Behind a toaster's control panel a timer board at mains potential must be held and kept from fingers. Measure forward from the board's front face, sideways from the toaster's middle, and up from two base bosses for ST2.9 screws, which stand 3.4 mm forward at −36 and +30. The board spans heights 12 to 39, with screw holes at −24, height 23.5, and at +19, height 31. Three 10 mm buttons at −32, −16 and 0, and a 6 mm dial shaft at +36, all at height 31, pass forward to the shell, whose inner face is 16.3 mm ahead. The shell's openings are 11.4 and 27.6 mm across, and the dial can be pulled off. Each button has barbs 9.5 mm forward that need an edge to hold them in. A button may be pushed with 30 N. A lever arm at the middle comes down to height 43. 200,000 a year.

It insulates mains and takes the push on the buttons, so I mould it in flame-retardant PBT with 30% glass. A wall 2 mm thick stands 9.7 mm in front of the board. The buttons pass through 10.5 mm holes, and their barbs snap behind it.

Round the dial's shaft the wall is a 32 mm square, larger than the shell's opening, with a 6.8 mm hole. With the dial off, only the insulated shaft can be touched. Over the buttons the wall ends at height 41, 2 mm below the lever arm.

Two bosses reach back to the board and take its screws. Two feet, 10 mm wide, reach back over the base's bosses, with a cheek on each side against bending. Their screw slots are open at the back.

The weakest place is the plain wall just above a foot's cheeks. With 30 N on the outer button, one foot takes about 28 N, 20 mm higher up: 85 MPa, which this material bears with some margin.

The part in FreeCAD (millimetres):

```python
"""Board bracket. Carries the timer board, which is at mains potential, and walls it off: with the dial pulled off, only the insulated shaft shows.

x runs sideways from the toaster's middle, y up and z forward. The tops of the base's bosses are at y = 19,
and z = 0 is the wall's back face, 9.7 mm in front of the board's front face.
"""

import math

import FreeCAD as App
import Part
from FreeCAD import Vector

SCREW_PILOT = 2.4
BOSS_R = 3
BOSS_DRAFT = 0.01
BOARD_T = 1.6
CHANNEL_X = 160.5
CONTROL_Z, BUTTONS_Y, DIAL_Y = 50, (-32, -16, 0), 36
BUTTON_D = 10
DIAL_D = 26
BUTTON_PLAY = 0.25
TIMER_X = 164
TIMER_Z = (31, 58)
TIMER_SCREWS = ((-24, 42.5), (19, 50))
BRACKET_X, BRACKET_Z, BRACKET_T, BRACKET_SCREW_X, BRACKET_EARS = 175.3, 19, 2, 169, (-36, 30)
SHAFT_D = 6


def span(x0, x1, y0, y1):
    """A rectangular plate between limits, as thick as the wall."""
    return Part.makeBox(x1 - x0, y1 - y0, BRACKET_T, Vector(x0, y0, 0))


def boss(depth):
    """A drafted boss, down from the origin, with the pilot hole of a tapping screw."""
    origin, down = Vector(0, 0, 0), Vector(0, 0, -1)
    post = Part.makeCone(BOSS_R + depth * BOSS_DRAFT, BOSS_R, depth, origin, down)
    pilot = Part.makeCone(SCREW_PILOT / 2 - depth * BOSS_DRAFT, SCREW_PILOT / 2, depth, origin, down)
    return post.cut(pilot)


def foot_profile(y, inset):
    """The corners of a forked foot, with its sides drawn in by the inset."""
    outer, inner = 5 - inset, 3.3 + inset
    bottom, floor, top = BRACKET_Z + inset, BRACKET_Z + BRACKET_T - inset, TIMER_Z[0] - 1 - inset
    return [
        (y - outer, bottom),
        (y + outer, bottom),
        (y + outer, top),
        (y + inner, top),
        (y + inner, floor),
        (y - inner, floor),
        (y - inner, top),
        (y - outer, top),
    ]


r, depth = DIAL_D / 2 + 3, BRACKET_X - TIMER_X - BOARD_T
bracket = (
    span(BRACKET_EARS[0] - 5, DIAL_Y, CONTROL_Z - 11.5, CONTROL_Z + 10)
    .fuse(span(DIAL_Y - r, DIAL_Y + r, CONTROL_Z - r, CONTROL_Z + r))
    .removeSplitter()
)
corners = [
    e
    for e in bracket.Edges
    if abs(e.tangentAt(e.FirstParameter).z) > 0.99 and e.CenterOfMass.y > CONTROL_Z
]
bracket = bracket.makeFillet(2, corners)
bracket = bracket.multiFuse([span(y - 5, y + 5, BRACKET_Z, CONTROL_Z) for y in BRACKET_EARS]).removeSplitter()

openings = [
    Part.makeCylinder(BUTTON_D / 2 + BUTTON_PLAY, BRACKET_T, Vector(y, CONTROL_Z, 0))
    for y in BUTTONS_Y
]
openings.append(Part.makeCylinder(SHAFT_D / 2 + 0.4, BRACKET_T, Vector(DIAL_Y, CONTROL_Z, 0)))
bracket = bracket.cut(openings)

for x, y in TIMER_SCREWS:
    bracket = bracket.fuse(boss(depth).translated(Vector(x, y, 0)))

reach = BRACKET_X - BRACKET_SCREW_X
foot_h = BRACKET_X - CHANNEL_X - 1
for y in BRACKET_EARS:  # forked feet, with a cheek on each side
    profiles = []
    for z, inset in ((0, 0), (-foot_h, foot_h * math.tan(math.radians(0.6)))):
        points = [Vector(px, py, z) for px, py in foot_profile(y, inset)]
        profiles.append(Part.makePolygon(points + points[:1]))
    foot = Part.makeLoft(profiles, True, True)

    y0 = BRACKET_Z - 3
    left, right = Vector(y - 1.6, y0, -reach), Vector(y + 1.6, y0, -reach)
    arc = Part.Arc(left, Vector(y, y0, -reach + 1.6), right).toShape()
    sides = Part.makePolygon(
        [right, Vector(y + 1.7, y0, -reach - 9), Vector(y - 1.7, y0, -reach - 9), left]
    )
    slot = Part.Face(Part.Wire([arc] + sides.Edges)).extrude(Vector(0, 6, 0))
    bracket = bracket.fuse(foot).cut(slot)

result = bracket
Part.show(result)
```
